The pressure body of a valve bar that joins two diving cylinders. In mm; heights from the bar's axis, lengths from its centre.
- Ends: 150 overall; each fits an M16 x 1 port, one left-hand (mark it), and seals two 10 x 2 O-rings in a 13 H8 bore holding its last 24.
- Lock nuts, 7.5 thick, park at 24.5 and run 10 outward.
- Bonnet: M18 x 1 down to 22.5; 25 flange seated at 34; 18.6 register, 1.4 long; 16 x 1.5 O-ring on a 16.4 neck, down to 30.4.
- Seat carrier: M16 x 1, threaded 11 to 20 when shut, lifts 2.5. Its soft 8 face shuts at 7; the 10.6 brass lip round it, 0.5 higher and rolled in to 9.6 at its end, must clear 1.5 of bedding.
- A 29.4 skirt turns round the neck.
- 232 bar either way, 348 proof; salt water; gas path 3 minimum; 5,000 yearly.

Forged brass CW617N suits a tee that must hold gas, and 5,000 a year pays for the die. The forging parts through both axes, with a 4 mm blend at the neck. Satin chrome protects it.

The chamber is cut from the neck in one set-up, so seat, threads and seal bore share an axis. The 25.5 mm neck leaves 3.4 mm of wall round the 18.7 mm seal bore and runs clear of the skirt. A 30 degree lead-in opens the mouth to 19.85 mm, wider than the 19.4 mm O-ring on the bonnet.

The seat is a crown with a 0.5 mm land, so a small force seals it. A trough round it keeps the brass lip clear for 1.6 mm of bedding. The 7 mm end bores stop short of each other. A 3.3 mm orifice joins one to the crown and a 3.3 mm port joins the other to the trough, with 1.6 mm between them.

Collars stop the nuts; a V-groove marks the left one.

CAD program (CadQuery, mm):

```python
"""Body."""

import math
import cadquery as cq

SEAL_EDGE = 0.15
VEE_ROOT = 0.4  # the flat at the bottom of the marking groove
PITCH, THREAD_LEAD = 1, 0.7  # every fine thread, and the chamfer that starts it
BAR_LENGTH = 150
BARREL_D, BARREL_END, BARREL_BLEND = 26, 20.5, 2.5
COLLAR_D, COLLAR_END, COLLAR_CHAMFER = 21.5, 24.5, 0.7
SHOULDER_X = BARREL_END - (BARREL_D - COLLAR_D) / 2  # the barrel ends in a 45 degree cone
MARK_X, MARK_WIDTH, MARK_DEPTH = 22.2, 1.1, 0.6  # V-groove that marks the left-hand end
NECK_D, NECK_BLEND = 25.5, 4
NECK_Z = 34
SPIGOT_THREAD, THREAD_END = 16, 51  # M16 x 1 side ports of the cylinder valves, left and right hand
RELIEF_D, RELIEF_WIDTH = 14.6, 2
TIP_D, TIP_LEAD, TIP_NOSE_D = 12.93, 1.5, 12  # 12.95 once plated, for the side port's 13 H8 sealing bore
GROOVE_D, GROOVE_WIDTH, GROOVE_XS = 10, 2.8, (64, 69.5)
BORE_D, BORE_POINT, BORE_MOUTH_D = 7, 118, 8
BORE_TIP_X = {-1: 1.5, 1: 4}  # the left and right bores end short of each other
SEAT_Z, ORIFICE_D = 7, 3.3  # the top of the seat's crown, and both drillings
SEAT_LAND, SEAT_SLOPE, CROWN_FOOT_R = 0.5, 30, 4  # the narrow land seals; the flanks spread the load of a hard closing
SEAT_D = ORIFICE_D + 2 * (SEAL_EDGE + SEAT_LAND)
TROUGH_R, TROUGH_DEPTH, TROUGH_ROUND = 4.9, 1.3, 2.5  # round the crown, clear of the carrier's lip
CARRIER_THREAD, CARRIER_TAP_Z = 16, 8.8  # M16 x 1
BONNET_THREAD, BONNET_TAP_Z, BONNET_HOLE_Z = 18, 20.9, 19.2  # M18 x 1
SEAL_BORE_D, SEAL_BORE_DEPTH = 18.7, 3.6
SEAL_LEAD, SEAL_LEAD_ANGLE = 1, 30  # its mouth is wider than the fitted O-ring


def tan(degrees):
    return math.tan(math.radians(degrees))


def make_tee(neck_top):
    """Barrel and neck with the forged blend between them."""
    barrel = (
        cq.Workplane("XZ")
        .polyline([(BARREL_END, 0), (-BARREL_END, 0), (-BARREL_END, -COLLAR_D / 2), (-SHOULDER_X, -BARREL_D / 2),
                   (SHOULDER_X, -BARREL_D / 2), (BARREL_END, -COLLAR_D / 2)])
        .close()
        .revolve(360, (0, 0, 0), (1, 0, 0))
        .edges(cq.selectors.RadiusNthSelector(-1))
        .fillet(BARREL_BLEND)
    )
    neck = cq.Workplane("XY").circle(NECK_D / 2).extrude(neck_top)
    return barrel.union(neck).edges("%BSPLINE").fillet(NECK_BLEND)


def make_spigot(side):
    """One end of the bar, along x: collar, thread, and the tip with its two seal grooves."""
    end, thread_start = BAR_LENGTH / 2, COLLAR_END + RELIEF_WIDTH
    points = [(BARREL_END, 0), (BARREL_END, COLLAR_D / 2)]
    if side < 0:
        points += [(MARK_X - MARK_WIDTH / 2, COLLAR_D / 2), (MARK_X - VEE_ROOT / 2, COLLAR_D / 2 - MARK_DEPTH),
                   (MARK_X + VEE_ROOT / 2, COLLAR_D / 2 - MARK_DEPTH), (MARK_X + MARK_WIDTH / 2, COLLAR_D / 2)]
    points += [(COLLAR_END - COLLAR_CHAMFER, COLLAR_D / 2), (COLLAR_END, COLLAR_D / 2 - COLLAR_CHAMFER),
               (COLLAR_END, RELIEF_D / 2), (thread_start, RELIEF_D / 2), (thread_start, SPIGOT_THREAD / 2),
               (THREAD_END - THREAD_LEAD, SPIGOT_THREAD / 2), (THREAD_END, SPIGOT_THREAD / 2 - THREAD_LEAD),
               (THREAD_END, TIP_D / 2)]
    for x in GROOVE_XS:
        near, far = x - GROOVE_WIDTH / 2, x + GROOVE_WIDTH / 2
        points += [(near - SEAL_EDGE, TIP_D / 2), (near, TIP_D / 2 - SEAL_EDGE), (near, GROOVE_D / 2),
                   (far, GROOVE_D / 2), (far, TIP_D / 2 - SEAL_EDGE), (far + SEAL_EDGE, TIP_D / 2)]
    points += [(end - TIP_LEAD, TIP_D / 2), (end, TIP_NOSE_D / 2), (end, 0)]
    return (
        cq.Workplane("XZ")
        .polyline([(side * x, r) for x, r in points])
        .close()
        .revolve(360, (0, 0, 0), (1, 0, 0))
    )


body = make_tee(NECK_Z)
for side, tip in BORE_TIP_X.items():
    end, mouth = side * BAR_LENGTH / 2, (BORE_MOUTH_D - BORE_D) / 2 / tan(30)
    bore = (
        cq.Workplane("XY")
        .polyline([(tip, 0), (end, 0), (end, BORE_MOUTH_D / 2), (end - side * mouth, BORE_D / 2),
                   (tip + side * BORE_D / 2 / tan(BORE_POINT / 2), BORE_D / 2)])
        .close()
        .revolve(360, (0, 0, 0), (1, 0, 0))
    )
    body = body.union(make_spigot(side)).cut(bore)

# Valve chamber: seal bore, bonnet thread, carrier thread
chamber = [(0, NECK_Z), (SEAL_BORE_D / 2 + SEAL_LEAD * tan(SEAL_LEAD_ANGLE), NECK_Z), (SEAL_BORE_D / 2, NECK_Z - SEAL_LEAD)]
top = NECK_Z - SEAL_LEAD
for d, floor in ((SEAL_BORE_D, NECK_Z - SEAL_BORE_DEPTH), (BONNET_THREAD, BONNET_TAP_Z), (BONNET_THREAD - PITCH, BONNET_HOLE_Z),
                 (CARRIER_THREAD, CARRIER_TAP_Z), (CARRIER_THREAD - PITCH, SEAT_Z)):
    if d != SEAL_BORE_D:
        chamber.append((d / 2, top))
    chamber.append((d / 2, floor))
    top = floor
chamber.append((0, SEAT_Z))
body = body.cut(cq.Workplane("XZ").polyline(chamber).close().revolve(360, (0, 0, 0), (0, 1, 0)))

# The trough and two flanks leave the seat standing as a narrow crown
trough = (
    cq.Workplane("XZ")
    .moveTo(TROUGH_R, SEAT_Z - TROUGH_DEPTH + TROUGH_ROUND)
    .circle(TROUGH_ROUND)
    .revolve(360, (0, 0, 0), (0, 1, 0))
)
inner, outer = SEAT_D / 2 - SEAT_LAND, SEAT_D / 2
flanks = (
    cq.Workplane("XZ", origin=(0, 0, SEAT_Z))
    .polyline([(0, 0), (0, -inner * tan(SEAT_SLOPE)), (inner, 0)])
    .close()
    .polyline([(outer, 0), (CROWN_FOOT_R, (outer - CROWN_FOOT_R) * tan(SEAT_SLOPE)), (CROWN_FOOT_R, 0)])
    .close()
    .revolve(360, (0, 0, 0), (0, 1, 0))
)
body = body.cut(trough).cut(flanks)

# Orifice down to the left bore, port down to the right bore
drillings = cq.Workplane("XY").pushPoints([(0, 0), (TROUGH_R, 0)]).circle(ORIFICE_D / 2).extrude(SEAT_Z)
result = body.cut(drillings)
```
